Design the right-hand outer wall of a bench cooling unit, through which up to 70 m³/h of warm air must leave without letting in a 12 mm test finger. With x from the unit's centre plane, y forward from mid-depth and z up from the bench (mm), the wall's outer face is at x 89. It joins M4 nuts in the floor, whose underside is at z 6, at (77, ±100), and one in the rear frame's face (y −158) at x 77, z 164, where the back panel (inner face y −159) clamps over it. Its top meets a deck rim with its inner face at x 89 and lower edge at z 346; the front panel's side begins at y 134.5. The space that needs air lies below z 168. It stands in a laboratory, is wiped with wet cloths, and 2,000 are made a year.

A large thin wall with many equal openings suits 1 mm DC01 steel, turret punched, bent and powder coated.

One tool makes all 36 slots, each 50 × 4.5 mm, in three columns of twelve that end below z 168. Their 8,100 mm² passes 70 m³/h at 2.4 m/s, and 4.5 mm keeps the finger out. Webs of 5 mm between columns and 7.5 mm between rows hold the sheet together.

A 20 mm foot flange lies under the floor and takes two screws. A flange of the same width at the back fills the 1 mm between frame and back panel, so one screw clamps all three. The top edge steps in by 2 mm and rises 3 mm behind the deck's rim, which keeps it from springing out by more than 2 mm, without screws. The front edge is free, so a 7.5 mm return stiffens it; that ends 1 mm short of the front panel.

The model, in CadQuery:

```python
"""Right panel."""

from math import tan
import cadquery as cq

T = 1
M4_CLEAR = 4.5
HALF_W, HALF_D, FOOT_H, FLANGE = 89, 160, 6, 20
BOTTOM = FOOT_H - T
PANEL_TOP = 349
SEAM_Y, JOGGLE_Z, JOGGLE = 134, 339, 2
SLOT_H, SLOT_PITCH, SLOT_Z, SLOT_ROWS = 4.5, 12, 28.5, 12
SIDE_SLOT, SIDE_COLUMN, SIDE_SLOT_Y, SIDE_SKEW = 50, 55, -19, 1
BACK_SCREWS = [(-77, 164), (77, 164)]
SIDE_FOOT, SIDE_SCREWS = 110, [(x, y) for x in (-77, 77) for y in (-100, 100)]


def fold(plane, middle, t, start, end):
    """Sheet folded along a middle line with an inner radius of t, from start to end along the plane's normal."""
    corners = [cq.Vector(*p) for p in middle]
    ways = [(b - a).normalized() for a, b in zip(corners, corners[1:])]
    sides = [cq.Vector(-u.y, u.x) * (t / 2) for u in ways]
    bends = []
    for i, b in enumerate(corners[1:-1]):
        u, v = ways[i], ways[i + 1]
        back = 1.5 * t * tan(u.getAngle(v) / 2)
        bends.append((b - u * back, sides[i], b + v * back, sides[i + 1]))

    p = corners[0] + sides[0]
    sheet = cq.Workplane(plane).workplane(offset=start).moveTo(p.x, p.y)
    for a, m, b, n in bends:
        p, q = a + m, b + n
        sheet = sheet.lineTo(p.x, p.y).tangentArcPoint((q.x, q.y), relative=False)
    p, q = corners[-1] + sides[-1], corners[-1] - sides[-1]
    sheet = sheet.lineTo(p.x, p.y).lineTo(q.x, q.y)
    for a, m, b, n in reversed(bends):
        p, q = b - n, a - m
        sheet = sheet.lineTo(p.x, p.y).tangentArcPoint((q.x, q.y), relative=False)
    p = corners[0] - sides[0]
    return sheet.lineTo(p.x, p.y).close().extrude(end - start)


def block(xs, ys, zs):
    """A box between two values on each axis."""
    size = [abs(b - a) for a, b in (xs, ys, zs)]
    return cq.Workplane("XY", origin=(min(xs), min(ys), min(zs))).box(*size, centered=False)


def pins(plane, points, d):
    """Cylinders on a plane, to cut holes with, right through."""
    return cq.Workplane(plane).pushPoints(points).circle(d / 2).extrude(600, both=True)


def joggle(side):
    """Middle line of a panel's top edge, which steps in under the deck's rim."""
    x = HALF_W - T / 2
    return [(side * x, JOGGLE_Z), (side * (x - JOGGLE), JOGGLE_Z + 6), (side * (x - JOGGLE), PANEL_TOP)]


side = 1

x, inner, low, back, front = side * (HALF_W - T / 2), side * (HALF_W - FLANGE), BOTTOM + T / 2, 1.5 * T - HALF_D, SEAM_Y - T
slots = [
    (SIDE_SLOT_Y - SIDE_SKEW * k + SIDE_COLUMN * column, SLOT_Z + SLOT_PITCH * k)
    for k in range(SLOT_ROWS)
    for column in (-1, 0, 1)
]

result = (
    fold("XZ", [(x, BOTTOM), *joggle(side)], T, 1.5 * T - front, -back - 1.5 * T)
    .cut(block((x - T, x + T), (-SIDE_FOOT - 2, SIDE_FOOT + 2), (0, BOTTOM + 3)))  # bend reliefs
    .union(fold("XZ", [(inner, low), (x, low), (x, 20)], T, -SIDE_FOOT, SIDE_FOOT))
    .union(fold("XY", [(inner, back), (x, back), (x, 0)], T, 9, JOGGLE_Z - 3))
    .union(fold("XY", [(x, 0), (x, front), (x - side * 7, front)], T, 20, 320))
    .cut(cq.Workplane("YZ").pushPoints(slots).rect(SIDE_SLOT, SLOT_H).extrude(side * HALF_W))
    .cut(pins("XZ", BACK_SCREWS, 5))
    .cut(pins("XY", SIDE_SCREWS, M4_CLEAR))
)
```
